Two lengths of floor beam meet end to end, and this piece joins their 5 mm webs from one side. Taking the joint at mid-height of the web as datum, the webs have 13.5 mm holes for M12 bolts at 50 mm either side of the joint and 35 mm above and below. The bolts are 20 mm long and come from the opposite side, where their heads stay. Flanges leave 160 mm of height, and earth terminals begin 113 mm from the joint on either side. Passing gantries and the beam's own weight bend the joint with up to 170 N m. Yearly need: 200, for indoor use in dust.

I make the plate its own nut: four tapped M12 holes at the webs' hole positions, so nobody has to hold nuts between the flanges. A 20 mm bolt through a 5 mm web leaves 15 mm, and the plate is 15 mm thick to use all of it.

At 160 × 120 mm it leaves 20 mm to each flange and 33 mm to each earth terminal. Bending at the joint gives 170,000 / (15 × 120² / 6) = 4.7 MPa. The two bolts on each side, 70 mm apart, each take 170 / 0.07 = 2.4 kN, which their clamping has to hold by friction. The webs' 13.5 mm holes let the beams be lined up before the bolts are tightened.

It is sawn from S235 flat, drilled and tapped in a jig, tumbled and painted.

The model, in build123d:

```python
"""Fishplate."""

from build123d import *

FISHPLATE, SPLICE_PITCH = (15, 160, 120), (100, 70)
UP = (0, 0, 1)
LEFT = (-1, 0, 0)
RIGHT = (1, 0, 0)
REAR = (0, 1, 0)
ON = (Align.CENTER, Align.CENTER, Align.MIN)
CUT = Mode.SUBTRACT


def facing(point, way=UP):
    """A place at the point, with its z along the way."""
    return Plane(point, x_dir=REAR if way[0] else RIGHT, z_dir=way).location


def about(size, middle=0):
    return middle - size / 2, middle + size / 2


def rounds(points, way, d, length, mode=Mode.ADD):
    with Locations(*(facing(p, way) for p in points)):
        Cylinder(d / 2, length, align=ON, mode=mode)


def drill(points, way, d, depth):
    rounds(points, way, d, depth, CUT)


with BuildPart() as p:
    Box(*FISHPLATE)
    drill([(FISHPLATE[0] / 2, y, z) for y in about(SPLICE_PITCH[0]) for z in about(SPLICE_PITCH[1])], LEFT, 12, FISHPLATE[0])

result = p.part
```
